Please draw the rod that holds the left calf cuff on a powered leg. 20 a year.

Datum: where the rod's sliding line crosses the leg's fore-and-aft centre. The rod slides in a 10.2 mm bore that runs from 60 mm in front to 25 mm behind. It must move 6 mm forward and 12 mm back from the middle setting, then stop. A 6 mm clamp screw with a 4.2 mm tip presses on it from the child's side, 54 mm in front.

The cuff's clamp is 30 mm wide, also with a 10.2 mm bore, and sits on a sideways stretch of the rod: 124 mm toward the child, 58 mm behind and 76 mm below the datum. It needs a little sideways adjustment. Push-on caps cover the last 14 mm of both ends.

The leg pushes fore and aft with up to 90 N, acting 124 mm aside and 50 mm below the sliding line. The cuff mustn't swing round. It's next to skin and gets wiped.

One 10 mm round bar, bent twice, reaches the cuff without a joint. It runs 144 mm fore and aft, turns down 76 mm, then goes 165 mm toward the child. Both bends have a 15 mm middle radius, which leaves 46 mm straight between them.

Where the rod leaves its bore, 90 N on a lever of 134 mm gives 12 N m. Divided by 98 mm³ that is about 123 MPa. I use 42CrMo4, hardened so that the clamp doesn't mark it, and chromed for sliding and wiping.

A flat 0.5 mm deep and 24.6 mm long faces the clamp screw. The screw's tip on this flat keeps the cuff from swinging round. The flat covers the full 18 mm of travel, and its end stops the rod in the forward direction.

The front end stands 86 mm ahead of the datum. Its cap starts 12 mm in front of the bore and so stops the rearward travel. Beyond the cuff's clamp and the end cap, 12 mm is left for sideways adjustment.

The model, in build123d:

```python
"""Calf rod left."""

from build123d import *

FLAT = 0.5
FORK_Z = -72
FORK_NOSE = -60
FORK_LEVER_Y = -54
ROD_D = 10
ROD_Z = 83
ROD_REAR = 58
ROD_BEND = 15
ROD_DROP = 76
ROD_REACH = 165
CAP_DEPTH = 14
CLAMP_NOSE, CLAMP_LEVER_Y = -72, -63
THIGH_CLAMP = dict(name="thigh", z=ROD_Z, nose=CLAMP_NOSE, lever=CLAMP_LEVER_Y, travel=(-10, 23))
CALF_CLAMP = dict(name="calf", z=FORK_Z, nose=FORK_NOSE, lever=FORK_LEVER_Y, travel=(-6, 12))
SHANK_CLAMP = dict(name="shin", z=ROD_Z, nose=CLAMP_NOSE, lever=CLAMP_LEVER_Y, travel=(-10, 12))
THIGH_TIP, CALF_TIP, SHANK_TIP = (clamp["nose"] - clamp["travel"][1] - CAP_DEPTH for clamp in (THIGH_CLAMP, CALF_CLAMP, SHANK_CLAMP))
CALF_ROD = [(0, CALF_TIP, 0), (0, ROD_REAR, 0), (0, ROD_REAR, -ROD_DROP), (-ROD_REACH, ROD_REAR, -ROD_DROP)]


def brick(xs, ys, zs, mode=Mode.ADD):
    with Locations(tuple(sum(span) / 2 for span in (xs, ys, zs))):
        Box(*(abs(b - a) for a, b in (xs, ys, zs)), mode=mode)


def about(half, middle=0):
    return middle - half, middle + half


def bent_rod(points, d, r, wall=0):
    with BuildPart() as rod:
        with BuildLine() as path:
            FilletPolyline(*points, radius=r)
        with BuildSketch(Plane(points[0], z_dir=Vector(points[1]) - Vector(points[0]))):
            Circle(d / 2)
            if wall:
                Circle(d / 2 - wall, mode=Mode.SUBTRACT)
        sweep(path=path.wire())
    return rod.part


points = CALF_ROD
clamp = CALF_CLAMP

forward, back = clamp["travel"]
with BuildPart() as rod:
    add(bent_rod(points, ROD_D, ROD_BEND))
    brick((-ROD_D, FLAT - ROD_D / 2), (clamp["lever"] - back - 4, clamp["lever"] - forward + 2.6), about(ROD_D), Mode.SUBTRACT)

result = rod.part
```
